A classroom drawing robot needs a ring round its base that carries the upper shell and reports knocks from front and rear. Sizes run from the floor under its pen: x left, y back, z up. The ring slides 1.5 mm each way along y on chassis pads 24 high and 2 thick, with slots 5.5 (left) and 5.9 (right) wide at (±38, −45) and (±41, 44.5). Washer-head screws 2.6 x 6.5, driven into the ring from below through the slots, keep it on the pads. Centring springs, 10 long, lie along y at (±27.5, 46, 20). Switch plungers end at (13.5, 47), facing back, and (−13.5, 43), facing forward, both at z 15; they trip at 0.3 mm and bottom at 1.2. Dome (screws at ±53.6, −37 and ±12, 56.5), lamp fenders and rear hoop sit 28.5 high, and the hoop may be pulled up with 67 N. Hub windows 24 across face the wheels at z 25; headlights of about 12 mm look forward at (±39, z 17.6). We need 20,000 a year.

The ring has to be skin, bumper and carrier at once, so it is one ABS moulding. Its outside bulges like a barrel, which the mould forms with four slides. The deck is two shelves, front and rear, 2 mm thick; the core stands up between them.

Four posts of 5.2 mm enter the slots. The left pair guides with 0.3 mm of play and the right pair has 0.7, so small errors between the two sides do not jam it.

The paddles stand 0.6 mm from the plungers. At full travel they press them by 0.9 mm, past the trip point and short of the bottom. The forks round the springs flare by 1.5 mm at their tips, so they find the springs wherever the shell stands in its play.

A rib 8 mm high runs across the rear shelf, 80 mm long, and takes the hoop's pull to the rear posts.

The model, in CadQuery:

```python
"""Skirt. The grey ring is the bumper: its deck carries the whole shell and slides on the chassis"""

import math
import cadquery as cq

SIDES = (1, -1)  # left, right
DRAFT, SHUT_OFF = 1, 5  # degrees: on walls, and where the halves of a mould shut on each other
SEAM_GAP = 0.15
COVE = 1  # radius of the inside corners of chassis and skirt
VESTIGE = 0.6  # room for what is left of a gate
SMALL_PILOT = 1.7
SMALL_CLEAR = 2.4
SMALL_BOSS = 4.5
LARGE_PILOT = 2.0
LARGE_CLEAR = 2.9
WHEEL_D = 50
AXLE_Z = WHEEL_D / 2
BUMP = 1.5  # the shell floats this far each way along y
DOME_FRONT_SCREW, DOME_REAR_SCREW = (53.6, -37), (12, 56.5)
SKIRT = [(0, -85.7, 1), (22, -82.8, 1), (42.5, -74.2, 1), (59.3, -61, 1), (70, -46.3, 1.2), (75.6, -31, 1.3), (78, -13, 0.4), (78.7, 4, 0.3), (78.6, 19, 0.3), (77, 30, 0.3), (71, 37.5, 0.3), (50, 53.6, 0.3), (25, 63.8, 0.3), (0, 67, 0.3)]
SKIRT_ROWS = [(3, 0.2, 1.5), (27.5, 0, 0), (54, 2.3, 1.2)]  # height, drawn in at the sides, drawn in at the front
SKIRT_WALL = 2.6
SKIRT_INSIDE = [(2, 0.5), (12, 0.38), (22, 0.2), (32, -0.15), (43, -1), (55, -2.3)]  # height, how far its inside stands out
SEAM = [(-92, 32), (-83.5, 31.4), (-77, 30.4), (-67, 29.7), (-58, 29.5), (-50, 30.2), (-42, 33), (-34, 37.4), (-24, 43), (-14, 48), (-6, 50.5), (1, 51), (9, 49.5), (18, 45.3), (31, 37), (39, 33.6), (50, 32.1), (60, 32), (72, 32)]  # y, z
BAND_EDGE = [(-92, 3.6), (-78.5, 5.2), (-68, 7.6), (-57.5, 10.6), (-46, 14.7), (-41, 17.3), (-33.6, 22.3)]
CREASE = [BAND_EDGE[-1], (-26.5, 29.5), (-19, 38.5), (-12, 48.5), (-8, 56)]
SKIRT_FOOT = 7.5
ARCH = [BAND_EDGE[-1], (-27.8, 20.6), (-22.6, 17.5), (-17, 13.3), (-11, 9.3), (-3, SKIRT_FOOT)]
DECK_Z, DECK_TOP = 26.5, 28.5
DECK_FRONT = [(0, -68), (24, -68), (32, -60), (32, -33), (62, -33), (64.5, -30.5), (85, -30.5)]  # its ends reach back under the lamp strips' pins
DECK_REAR = [(0, 38.5), (42, 38.5), (46, 33), (85, 33)]
LEAD_NOTCH = (-10, 25, 47)  # from x, to x, to y: the rear shelf passes the main board's leads
DECK_RIB = (40, 49.4, 50.6, 36.5)  # half length, from y, to y, top: it takes a pull on the hoop to the slides
NOSE_HALF, NOSE_MOUTH, NOSE_BACK, NOSE_CORNER = 20.2, (21.3, 28.6), -79, (-84.3, 2.2)
FANG_Z, FANG_R = 4.9, 1.6
TAIL_HALF = 25
HEADLIGHT_D, HEADLIGHT_AT, HEADLIGHT_RIM = 12.6, (39, 17.6), 0.5
IR_D = 3.7
IR_X = 50
IR_PITCH = 7.4
IR_Z = [HEADLIGHT_AT[1] + side * IR_PITCH / 2 for side in SIDES]
HEADLIGHT_SCREW = (40, -65)
WINDOW_D, WINDOW_X, WINDOW_T, WINDOW_HOLE, WINDOW_CATCH = 24, 78.2, 1.2, 21.6, 72.8
WINDOW_KEY = (2, 1.4)
SLIDE_POSTS = [(38, -45), (41, 44.5)]
SLIDE_Z = 24
SLIDE_PLATE = 2
SLIDE_POST_D = 5.2
SLIDE_POST_Z = SLIDE_Z - SLIDE_PLATE - 0.3
STRIP_AT = (59.5, -44.8)
STRIP_ANGLE = 59.5
STRIP_SCREW = 2.5
STRIP_PIN = 14.3
FENDER_REAR_SCREW = (60.5, 36.5)
SKIRT_GATE, DOME_GATE, FENDER_GATE = (73.9, 0, 2), (0, -84.1, 1.6), (FENDER_REAR_SCREW[0], FENDER_REAR_SCREW[1] - 1.7, 1.05)
GATE_PAD = (2.4, 46)  # width and foot of the pad inside the skirt's crest
HOOP_SCREW = (45, 49.7)
HOOP_LEG_ANGLE = 70
HOOP_LEG = (13, 6.4, 3.4)
STRUT_W = 8
SPRING_AT = (27.5, 46)
SPRING_Z = 20
SPRING_D = 5
SPRING_L = 10
FORK_TIP_Z = 13.5
FORK_LEAD = BUMP
POST_LEAD = 0.6
LENS_SEAT = DECK_Z - COVE - 0.1
SOCKET_TOP = 13
BUMP_SWITCH = (8.6, 5, 4)
PLUNGER = 1.5
BUMP_SWITCHES = [(13.5, 43, 1), (-13.5, 47, -1)]  # x, y, and the way that the plunger looks
PADDLE_REACH = BUMP_SWITCH[1] / 2 + PLUNGER + 0.6


def both(*points):
    """Each point on the left and on the right."""
    return [(side * p[0], *p[1:]) for p in points for side in SIDES]


def whole(half):
    """A closed outline from its half at +x, which starts and ends on the centre line."""
    return [*half, *((-p[0], *p[1:]) for p in half[-2:0:-1])]


def paired(half):
    """A closed outline from its half at +x, which keeps off the centre line."""
    return [*half, *((-p[0], *p[1:]) for p in half[::-1])]


def polar(radius, degrees, centre=(0, 0)):
    return centre[0] + radius * math.cos(math.radians(degrees)), centre[1] + radius * math.sin(math.radians(degrees))


def lean(height, degrees=DRAFT):
    return abs(height) * math.tan(math.radians(degrees))


def grown(points, by):
    """The points of a closed outline, each moved outward by its own distance."""
    turn = math.copysign(1, sum(a[0] * b[1] - a[1] * b[0] for a, b in zip(points, points[1:] + points[:1])))
    out = []
    for k, p in enumerate(points):
        a, here, b = (cq.Vector(q[0], q[1], 0) for q in (points[k - 1], p, points[(k + 1) % len(points)]))
        way = ((here - a).normalized() + (b - here).normalized()).normalized() * (turn * by[k])
        out.append((p[0] + way.y, p[1] - way.x))
    return out


def smooth(sections):
    """A solid through closed splines; each section is a height and its points. Two sections give a taper, three a barrel."""
    first, heights = sections[0][1], [z for z, _ in sections]
    if len(sections) < 4:
        share = lambda k, z: math.prod((z - h) / (heights[k] - h) for h in heights if h != heights[k])
        levels = [heights[0] + (heights[-1] - heights[0]) * k / 5 for k in range(6)]
        sections = [(z, [[sum(share(k, z) * points[i][c] for k, (_, points) in enumerate(sections)) for c in (0, 1)] for i in range(len(first))]) for z in levels]
    steps = [0]
    for a, b in zip(first, first[1:] + first[:1]):
        steps.append(steps[-1] + math.dist(a[:2], b[:2]))
    return cq.Solid.makeLoft([cq.Wire.assembleEdges([cq.Edge.makeSpline([cq.Vector(p[0], p[1], z) for p in points], periodic=True, parameters=steps)]) for z, points in sections])


def beneath(*curves, floor=-10):
    """All that lies under curves of (y, z), from side to side."""
    outline = cq.Workplane("YZ", origin=(-100, 0, 0)).moveTo(*curves[0][0])
    for curve in curves:
        outline = outline.spline(curve[1:], includeCurrent=True) if len(curve) > 2 else outline.lineTo(*curve[1])
    return outline.lineTo(curves[-1][-1][0], floor).lineTo(curves[0][0][0], floor).close().extrude(200)


def block(x0, x1, y0, y1, z0, z1):
    return cq.Solid.makeBox(abs(x1 - x0), abs(y1 - y0), abs(z1 - z0), cq.Vector(min(x0, x1), min(y0, y1), min(z0, z1)))


def posts(places, root, tip, d, draft=0.9, plane="XY"):
    """Drafted bosses or core pins from the height root to the height tip, where they are d across."""
    plane = cq.Plane.named(plane)
    way = plane.zDir * math.copysign(1, tip - root)
    at = [plane.toWorldCoords((p[0], p[1], root)) for p in places]
    return cq.Workplane().add([cq.Solid.makeCone(d / 2 + lean(tip - root, draft), d / 2, abs(tip - root), a, way) if draft else cq.Solid.makeCylinder(d / 2, abs(tip - root), a, way) for a in at])


def holes(places, mouth, end, d, lead=0.3):
    """Holes from the height mouth up to the height end, with a lead-in."""
    outline = [(0, mouth), (d / 2 + lead, mouth), *([(d / 2, mouth + lead)] if lead else []), (d / 2, end), (0, end)]
    hole = cq.Workplane("XZ").polyline(outline).close().revolve(360, (0, 0), (0, 1)).val()
    return cq.Workplane().add([hole.translate(cq.Vector(p[0], p[1], 0)) for p in places])


def rib(x0, x1, y0, y1, root, tip, draft=DRAFT):
    """A drafted rib or pocket with that rectangle at its tip."""
    (x0, x1), (y0, y1) = sorted((x0, x1)), sorted((y0, y1))
    a, b = ([cq.Vector(x0 - g, y0 - g, z), cq.Vector(x1 + g, y0 - g, z), cq.Vector(x1 + g, y1 + g, z), cq.Vector(x0 - g, y1 + g, z)] for g, z in ((lean(tip - root, draft), root), (0, tip)))
    sides = [[a[k - 1], a[k], b[k], b[k - 1]] for k in range(4)]
    return cq.Solid.makeSolid(cq.Shell.makeShell([cq.Face.makeFromWires(cq.Wire.makePolygon(f, close=True)) for f in (a, b, *sides)]))


def rounded(points):
    """A polygon with round corners; a point's third value is its own radius."""
    outline = cq.Sketch().polygon([p[:2] for p in [*points, points[0]]])
    for x, y, radius in points:
        outline = outline.reset().vertices(cq.selectors.NearestToPointSelector((x, y, 0))).fillet(radius)
    return outline.reset()


def gate_pockets(gates, face, way):
    """Room for the vestiges of another piece's gates, which look up (1) or down (-1) at the height face."""
    pockets = cq.Workplane()
    for x, y, d in gates:
        pockets.add(posts([(x, y)], face - way, face + way * VESTIGE, d + 0.3, SHUT_OFF))
    return pockets


def handed(solid):
    return cq.Workplane().add([solid, solid.mirror("YZ")])


def skirt_plan(grow=0, proud=0, sides=0, front=0, start=1):
    """The skirt's outline, starting at the nose (1) or at the tail (-1)."""
    plan = whole(SKIRT[::start])
    points = grown(plan, [grow + proud * p[2] for p in plan])
    return [(x * (1 - sides / SKIRT[7][0]), y * (1 + front / SKIRT[0][1])) for x, y in points]


def skirt_skin(proud):
    """The barrel of the wheel covers (proud 0) or of the front band (proud 1)."""
    return smooth([(z, skirt_plan(0, proud, sides, front, -1 if proud else 1)) for z, sides, front in SKIRT_ROWS])


def skirt_room():
    """The skirt's inside, which opens downward."""
    return smooth([(z, skirt_plan(out - SKIRT_WALL)) for z, out in SKIRT_INSIDE])


STRIP_SCREW_AT = polar(STRIP_SCREW, STRIP_ANGLE, STRIP_AT)
STRIP_PIN_AT = polar(STRIP_PIN, STRIP_ANGLE, STRIP_AT)


def nose_gap():
    """The dome's chin lies between the rounded ends of band and fenders."""
    y, r = NOSE_CORNER
    outline = rounded(paired([(NOSE_HALF + 10, -95, 1), (NOSE_HALF + 10, y + 0.5, 1), (NOSE_HALF, y, r), (NOSE_HALF, -70, 1)]))
    return cq.Workplane("XY", origin=(0, 0, DECK_TOP)).placeSketch(outline).extrude(12, taper=-DRAFT)


def hoop_leg(grow, high):
    length, wide, _ = HOOP_LEG
    leg = rib(-SMALL_BOSS / 2 - 0.6, length, -wide / 2 - grow + 0.2, wide / 2 + grow - 0.2, DECK_TOP + high, DECK_TOP)
    return leg.rotate(cq.Vector(0, 0, 0), cq.Vector(0, 0, 1), HOOP_LEG_ANGLE).translate(cq.Vector(*HOOP_SCREW, 0))


ALONG_Y = "XZ"  # its y is the product's z, and its z runs forward
ALONG_X = "YZ"


def lamp_holes():
    lamps = cq.Workplane()
    for (x, z), d in [(HEADLIGHT_AT, HEADLIGHT_D), *(((IR_X, z), IR_D) for z in IR_Z)]:
        lamps.add(posts(both((x, z)), 90, 58, d - 0.4, 0.6, ALONG_Y))
    return lamps


def nose_mouth():
    """It leaves a fang with a rounded tip on each side."""
    top, bottom = NOSE_MOUTH
    outline = rounded(paired([(bottom + 4, 0, 0.5), (bottom + 4, FANG_Z - 1, 0.5), (bottom, FANG_Z, FANG_R), (top, DECK_Z, 1.5)]))
    return cq.Workplane(ALONG_Y, origin=(0, -70, 0)).placeSketch(outline).extrude(25)


def over_shelves():
    """All above the deck's front shelf, and above its rear one. Their ends lean, as the halves of the mould shut there."""
    return [rib(-90, 90, y0, y1, 60, DECK_Z + 1, SHUT_OFF) for y0, y1 in ((-100, DECK_FRONT[-1][1] + 1), (DECK_REAR[-1][1] - 1, 90))]


def over_deck():
    """The skirt's inside above the two shelves of its deck, which opens upward."""
    return cq.Workplane().add([smooth([(z, skirt_plan(out - SKIRT_WALL, start=start)) for z, out in ((DECK_TOP - 1, 0.3), (56, 0.7))]).intersect(room) for start, room in zip((-1, 1), over_shelves())])


def window_seats(side):
    seat = posts([(0, AXLE_Z)], side * 82, side * (WINDOW_X - WINDOW_T), WINDOW_D + 0.2, plane=ALONG_X)
    seat.add(posts([(0, AXLE_Z)], side * 80, side * 72, WINDOW_HOLE, 0.6, ALONG_X))
    return seat.add(block(side * 74, side * 80, -WINDOW_KEY[0] / 2 - 0.1, WINDOW_KEY[0] / 2 + 0.1, AXLE_Z - WINDOW_D / 2 + 0.1, AXLE_Z + WINDOW_D / 2 - 0.1))


def skirt_deck():
    """Two shelves that carry the shell, with sliding pads and posts, switch paddles, and forks that flare to find the springs"""
    slides, inner, mouth = both(*SLIDE_POSTS), SPRING_L / 2, SPRING_L / 2 + FORK_LEAD
    fork = [(inner, SPRING_Z + SPRING_D / 2 + 0.3), (inner + 0.06, SPRING_Z - SPRING_D / 2), (mouth, FORK_TIP_Z), (mouth + 0.6, FORK_TIP_Z), (mouth + 0.8, DECK_Z)]
    level = cq.Workplane("XY", origin=(0, 0, DECK_Z))
    opening = level.polyline(whole([*DECK_FRONT, *DECK_REAR[::-1]])).close().extrude(DECK_TOP - DECK_Z)
    deck = (
        level.polyline(rim_of_deck()).close().extrude(DECK_TOP - DECK_Z)
        .cut(opening)
        .cut(block(*LEAD_NOTCH[:2], 0, LEAD_NOTCH[2], DECK_Z, DECK_TOP))
        .union(posts(slides, DECK_Z, SLIDE_Z, 8))
        .union(posts(slides, SLIDE_Z, SLIDE_POST_Z + POST_LEAD, SLIDE_POST_D, 0))
        .union(posts(slides, SLIDE_POST_Z + POST_LEAD, SLIDE_POST_Z, SLIDE_POST_D - 2 * POST_LEAD, 45))
    )
    for x, y in both(SPRING_AT):
        deck = deck.union(cq.Workplane(ALONG_X, origin=(x - 1, y, 0)).polyline(paired(fork)).close().extrude(2))
        for way in SIDES:
            deck = deck.cut(rib(x + way * 0.7, x + way * 2, y - 10, y + 10, FORK_TIP_Z, DECK_Z, 0.6))
    for x, y, way in BUMP_SWITCHES:
        deck = deck.union(rib(x - 2.5, x + 2.5, y + way * PADDLE_REACH, y + way * (PADDLE_REACH + 2), DECK_Z, SOCKET_TOP + 1, 0.6))
    return (
        deck.union(posts(both(HEADLIGHT_SCREW), DECK_Z, LENS_SEAT, SMALL_BOSS))
        .union(posts(both(HEADLIGHT_SCREW), DECK_TOP, DECK_TOP + 3.2, SMALL_BOSS))
        .union(posts(both(STRIP_PIN_AT), DECK_TOP, DECK_TOP + 1.6, 1.8, 0))
        .cut(holes(slides, SLIDE_POST_Z, DECK_TOP, LARGE_PILOT))
        .cut(holes(both(HEADLIGHT_SCREW), LENS_SEAT, DECK_TOP + 4, SMALL_PILOT))
        .cut(holes(both(DOME_FRONT_SCREW, DOME_REAR_SCREW), DECK_Z, DECK_TOP, LARGE_CLEAR, 0))
        .cut(holes(both(STRIP_SCREW_AT, FENDER_REAR_SCREW, HOOP_SCREW), DECK_Z, DECK_TOP, SMALL_CLEAR, 0))
    )


def rim_of_deck():
    """A line within the skirt's wall."""
    line = cq.Edge.makeSpline([cq.Vector(x, y, 0) for x, y in skirt_plan(-SKIRT_WALL / 2)], periodic=True)
    return [(p.x, p.y) for p in (line.positionAt(k / 60) for k in range(60))]


part = (
    cq.Workplane(obj=skirt_skin(1))
    .cut(beneath(CREASE, [CREASE[-1], (75, CREASE[-1][1])]).cut(skirt_skin(0)))
    .cut(cq.Workplane(obj=skirt_room()).cut(rib(-40, 40, -100, NOSE_BACK, DECK_TOP - 0.5, 0, -0.6)))
    .cut(over_deck())
    .cut(lamp_holes())
)
# the outer rims of the headlights
part = (
    part.edges()
    .filter(lambda e: e.Length() > 2 * HEADLIGHT_D and abs(abs(e.Center().x) - HEADLIGHT_AT[0]) < 2)
    .sort(lambda e: e.Center().y)[:2]
    .chamfer(HEADLIGHT_RIM)
)
for side in SIDES:  # ribs behind which the hub window's legs catch
    part = part.union(cq.Workplane().add([rib(side * WINDOW_CATCH, side * 76.4, way * (WINDOW_HOLE / 2 - 1), way * (WINDOW_HOLE / 2 + 1.4), 55, AXLE_Z - 6, 0.6) for way in SIDES]))
    part = part.cut(window_seats(side))
part = part.union(rib(WINDOW_CATCH, 76.4, SKIRT_GATE[1] - GATE_PAD[0] / 2, SKIRT_GATE[1] + GATE_PAD[0] / 2, 55, GATE_PAD[1], 0.6))
part = part.union(skirt_deck())
# where the deck meets the skirt's wall
part = (
    part.edges()
    .filter(lambda e: e.geomType() == "BSPLINE" and e.Length() > 20 and e.BoundingBox().zlen < 0.01 and DECK_Z - 0.1 < e.startPoint().z < DECK_TOP + 0.1)
    .fillet(COVE)
)
part = (
    part.cut(nose_mouth())
    .cut(nose_gap())
    .cut(rib(-TAIL_HALF, TAIL_HALF, 60, 80, 0, DECK_Z))
    .cut(handed(hoop_leg(SEAM_GAP, 8)))
    .cut(handed(rib(DOME_REAR_SCREW[0] - STRUT_W / 2 - SEAM_GAP, DOME_REAR_SCREW[0] + STRUT_W / 2 + SEAM_GAP, 60, 72, 40, DECK_TOP)))
    .cut(beneath(BAND_EDGE, ARCH, [ARCH[-1], (76, SKIRT_FOOT)]))
    .intersect(beneath(SEAM))
    .union(rib(-DECK_RIB[0], *DECK_RIB[:3], DECK_TOP, DECK_RIB[3]))
    .edges(cq.selectors.BoxSelector((-1, DECK_RIB[1] - 1, DECK_TOP - 0.1), (1, DECK_RIB[2] + 1, DECK_TOP + 0.1)))
    .fillet(COVE / 2)
    .cut(gate_pockets([DOME_GATE, *both(FENDER_GATE)], DECK_TOP, -1))
)

result = part
```
